- Job: houses the swivel bearings of a heavy caster.
- Datum: top face of the mounting plate, heights upward.
- Mounting plate: 16 mm thick, joined round the part.
- Above the plate, the part enters a round opening of 111 mm.
- Bearings: two taper rollers, 55 × 90 × 23 mm with cups 17.5 mm wide, back to back, their outermost faces at −29 and +49 mm.
- Dust seal: its lip rubs on the part's lower face at −30 mm, out to 104 mm diameter.
- Grease cap: pressed into a 90 mm bore at the top, reaching 8 mm down.
- Load: 16 kN upward from the wheel, with 1.6 kN m of tilting.
- Swivels endlessly; greased; dusty floor.
- 200 a year.

Back to back, the bearings push their cups towards each other, so the housing needs a shoulder between them. I turn it from S355: 110 mm outside, 86 mm long, with a 90 mm seat from each end and an 82 mm bore between. That leaves shoulders 4 mm high and 32 mm apart.

The lower seat is 24 mm deep, which sets the bearing 1 mm inside the face the seal rubs on. The upper is 30 mm deep, so 12.5 mm remains above the cup for the grease cap.

The outside passes the 111 mm opening, gives the seal lip a flat face beyond its 104 mm, and leaves 10 mm of wall round the cups. S355 welds readily to the mounting plate. The seats are finish-bored to a press fit after welding, since the heat could pull them out of round.

The part in CadQuery (millimetres):

```python
"""Caster head, upright, with z = 0 at its lower face, 30 mm below the top of the mounting plate.

CONE_Z, NUT_Z, HEAD_Z and HEAD_TOP are heights above the floor, where the plate's top is at 320.
"""

import cadquery as cq

LEAD_IN = 1
SEAT_GRIP = 0.035  # bearing housings are bored to P7
TAPER = (55, 90, 23)
CONE_Z, NUT_Z = 291, 369
HEAD_Z, HEAD_TOP, HEAD_D, HEAD_BORE = 290, 376, 110, 82
HEAD_SEATS = (CONE_Z + TAPER[2] - HEAD_Z, HEAD_TOP - NUT_Z + TAPER[2])  # depths, below and above


def turned(outline):
    """A solid of revolution about z, from its outline as (radius, z)."""
    return cq.Workplane("XZ").polyline(outline).close().revolve(360, (0, 0), (0, 1))


length, seat, c = HEAD_TOP - HEAD_Z, (TAPER[1] - SEAT_GRIP) / 2, LEAD_IN
low, high, a, b = HEAD_SEATS[0], length - HEAD_SEATS[1], HEAD_BORE / 2, HEAD_D / 2

result = turned([(seat + c, 0), (b - c, 0), (b, c), (b, length - c), (b - c, length), (seat + c, length), (seat, length - c),
                 (seat, high), (a, high), (a, low), (seat, low), (seat, c)])
```
